At a robot's elbow this piece passes the reducer's torque, 110 N·m at peak, into the upper arm. Measured outward from its seat in the arm, a 106 mm bore with six M4 threads on a 97 mm circle, the reducer's 58 mm output stands 2 mm proud and has six M5 threads on a 44 mm circle, turned by 30° from the others. A 14 mm shaft runs through the centre at up to about 5,600 rpm, and a belt pulley begins 14.7 mm out. The yearly need is 250.

Both neighbours are round and share one axis, so a flat disc turned from 6061 bar does the job, with two drilled circles of holes.

It is 7 mm thick. A recess 2 mm deep centres it on the reducer's output and leaves 5 mm of metal under the M5 screws. Their heads then end 12 mm from the seat, 2.7 mm short of the pulley. The rim is 105.9 mm, a sliding fit in the arm, and the 18 mm bore clears the shaft by 2 mm all round.

Friction carries the torque. Six M4 at about 5 kN each hold 6 × 5,000 × 0.15 × 0.0485 = 218 N·m, and six M5 at 8 kN hold 6 × 8,000 × 0.15 × 0.022 = 158 N·m, both above the peak.

The part in FreeCAD (millimetres):

```python
"""Axis 3 hub plate."""

import math
import FreeCAD as App
import Part
from FreeCAD import Vector

BIG_FIT = 0.1
LEAD = 0.5
CLEAR = {4: 4.5, 5: 5.5}


def circle_of(z, pcd, count, start=0):
    """The points of a bolt circle."""
    angles = [math.radians(start + 360 * k / count) for k in range(count)]
    return [Vector(pcd / 2 * math.cos(a), pcd / 2 * math.sin(a), z) for a in angles]


def turned(profile):
    """The solid of a closed (diameter, z) profile about z."""
    points = [Vector(d / 2, 0, z) for d, z in profile]
    face = Part.Face(Part.makePolygon(points + points[:1]))
    return face.revolve(Vector(0, 0, 0), Vector(0, 0, 1), 360)


REDUCER_3_OUT_D = 58
REDUCER_3_OUT_PCD = 44
REDUCER_3_OUT_COUNT = 6
REDUCER_3_OUT_SCREW = 5
REDUCER_3_SHAFT = 14  # the input shaft inside the unit
PILOT = 2
HUB_3_D = 106
HUB_3_PCD = 97
HUB_3_THICK = 7


def through(z, pcd, count, screw, depth, start=0):
    return [Part.makeCylinder(CLEAR[screw] / 2, depth + 1.5, at)
            for at in circle_of(z - depth - 0.5, pcd, count, start)]


outside = HUB_3_D - BIG_FIT
bore = REDUCER_3_SHAFT + 4

# The closed (diameter, z) section with its edges broken
HUB_3 = turned([
    (outside - 2 * LEAD, 0),
    (outside, LEAD),
    (outside, HUB_3_THICK - LEAD),
    (outside - 2 * LEAD, HUB_3_THICK),
    (bore + 2 * LEAD, HUB_3_THICK),
    (bore, HUB_3_THICK - LEAD),
    (bore, PILOT + LEAD),
    (bore + 2 * LEAD, PILOT),
    (REDUCER_3_OUT_D, PILOT),
    (REDUCER_3_OUT_D, LEAD),
    (REDUCER_3_OUT_D + 2 * LEAD, 0),
])
HUB_3_HOLES = (through(HUB_3_THICK, HUB_3_PCD, 6, 4, HUB_3_THICK)
               + through(HUB_3_THICK, REDUCER_3_OUT_PCD, REDUCER_3_OUT_COUNT, REDUCER_3_OUT_SCREW, HUB_3_THICK - PILOT, 30))

result = HUB_3.cut(Part.makeCompound(HUB_3_HOLES))
Part.show(result)
```
